- One of two identical pieces that close round a landing leg and its skid and hold them at right angles. They meet on the plane through both axes.
- Datum: the skid's axis, where the leg's axis crosses it.
- Skid: a tube 10 mm outside, running through. Leg: a tube 16 mm outside, ending 11 mm above the datum.
- Foam sleeves on the skid begin 21.6 mm to either side.
- A drifting landing puts 30 N sideways on the skid.
- The owner opens the joint with ordinary hand tools to change a broken tube, and turns the leg to set the skid parallel.
- It touches wet grass and grit.
- 6,000 pieces a year.

Since both pieces are identical, one mould makes the whole fitting, and 6,000 a year repay it. PA6-GF30 is stiff enough to clamp and doesn't rust.

Each half stops 0.25 mm short of the joint plane. The 0.5 mm gap lets the screws squeeze the tubes before the halves touch. The leg is held for 13.5 mm. The skid lies in a sleeve 42 mm long, which just clears the foam.

Two ears beside the leg take M2.5 screws. A third screw crosses between leg and skid, 7.2 mm above the skid's axis, and clamps the skid. Its hexagon pocket, 5.2 mm across flats, takes either the screw's head or the nut, which is what lets the halves be alike.

The body flares out along the skid. Inside, two hollows keep the plastic from being one thick lump, and a 5 mm rib between them carries the third screw. The ears and the pocket have 1° of draft.

The part in CadQuery (millimetres):

```python
"""Tee half. Half a T fitting, on the +x side of the plane through leg and skid; two alike make the fitting."""

import math

import cadquery as cq

M25_CLEAR = 2.8
TUBE_D = 16
SLEEVE_D = 19
CLAMP_GAP = 0.5
DRAFT = 1
SKID_D = 10
TEE_MOUTH, TEE_FLOOR, TEE_KNEE, TEE_FOOT = 24.5, 11, 7, (6, 15)
TEE_SLEEVE_D, TEE_L = 13, 42
TEE_EAR_Y, TEE_EAR_Z, TEE_EAR_R, TEE_EAR_T = 12.7, 19.5, 3.3, 3
TEE_SCREW_Z, TEE_SEAT, TEE_NUT_AF = 7.2, 8, 5.2  # the screw that clamps the skid: one pocket takes head or nut
TEE_CORE_R, TEE_CORE_FOOT, TEE_CORE_Z, TEE_RIB = 7, (4, 11), 2, 5


def across(z):
    """A level workplane at height z, its x axis along the skid."""
    return cq.Workplane(cq.Plane(origin=(0, 0, z), xDir=(0, -1, 0), normal=(0, 0, 1)))


def flared(radius, foot, foot_z, top_z):
    """A round body along the leg that flares out along the skid below its knee."""
    flare = (
        across(foot_z)
        .ellipse(foot[1], foot[0])
        .workplane(offset=TEE_KNEE - foot_z)
        .ellipse(radius, radius)
        .loft(ruled=True)
    )
    return flare.union(across(TEE_KNEE).circle(radius).extrude(top_z - TEE_KNEE))


def tee_core():
    """The two hollows beside the through screw's rib"""
    room = flared(TEE_CORE_R, TEE_CORE_FOOT, TEE_CORE_Z, TEE_FLOOR)
    depth = SLEEVE_D / 2
    spread = 2 * depth * math.tan(math.radians(DRAFT))
    rib = (
        cq.Workplane("YZ")
        .rect(TEE_RIB, 2 * TEE_MOUTH)
        .workplane(offset=depth)
        .rect(TEE_RIB + spread, 2 * TEE_MOUTH + spread)
        .loft(ruled=True)
    )
    return room.cut(rib)


skin, core = flared(SLEEVE_D / 2, TEE_FOOT, 0, TEE_MOUTH), tee_core()
sleeve = cq.Workplane("XZ").workplane(offset=-TEE_L / 2).circle(TEE_SLEEVE_D / 2).extrude(TEE_L)
ears = (
    cq.Workplane("YZ")
    .center(0, TEE_EAR_Z)
    .slot2D(2 * TEE_EAR_Y + 2 * TEE_EAR_R, 2 * TEE_EAR_R)
    .extrude(TEE_EAR_T, taper=DRAFT)
)
near_side = cq.Workplane("YZ").workplane(offset=CLAMP_GAP / 2).rect(2 * TEE_L, 2 * TEE_L).extrude(TEE_L)

mouth_af = TEE_NUT_AF + 2 * TEE_EAR_T * math.tan(math.radians(DRAFT))
pocket = (
    cq.Workplane("YZ", origin=(TEE_SEAT, 0, TEE_SCREW_Z))
    .polygon(6, TEE_NUT_AF / math.cos(math.pi / 6))
    .workplane(offset=TEE_EAR_T)
    .polygon(6, mouth_af / math.cos(math.pi / 6))
    .loft(ruled=True)
)
tube = cq.Workplane("XY").workplane(offset=TEE_FLOOR).circle(TUBE_D / 2).extrude(TEE_MOUTH)
skid = cq.Workplane("XZ").workplane(offset=-TEE_L).circle(SKID_D / 2).extrude(2 * TEE_L)
screws = (
    cq.Workplane("YZ")
    .pushPoints([(0, TEE_SCREW_Z), (TEE_EAR_Y, TEE_EAR_Z), (-TEE_EAR_Y, TEE_EAR_Z)])
    .circle(M25_CLEAR / 2)
    .extrude(SLEEVE_D)
)

half = (
    skin.union(sleeve)
    .union(ears)
    .intersect(near_side)
    .cut(pocket)
    .cut(tube)
    .cut(skid)
    .cut(core)
    .cut(screws)
)

result = half
```
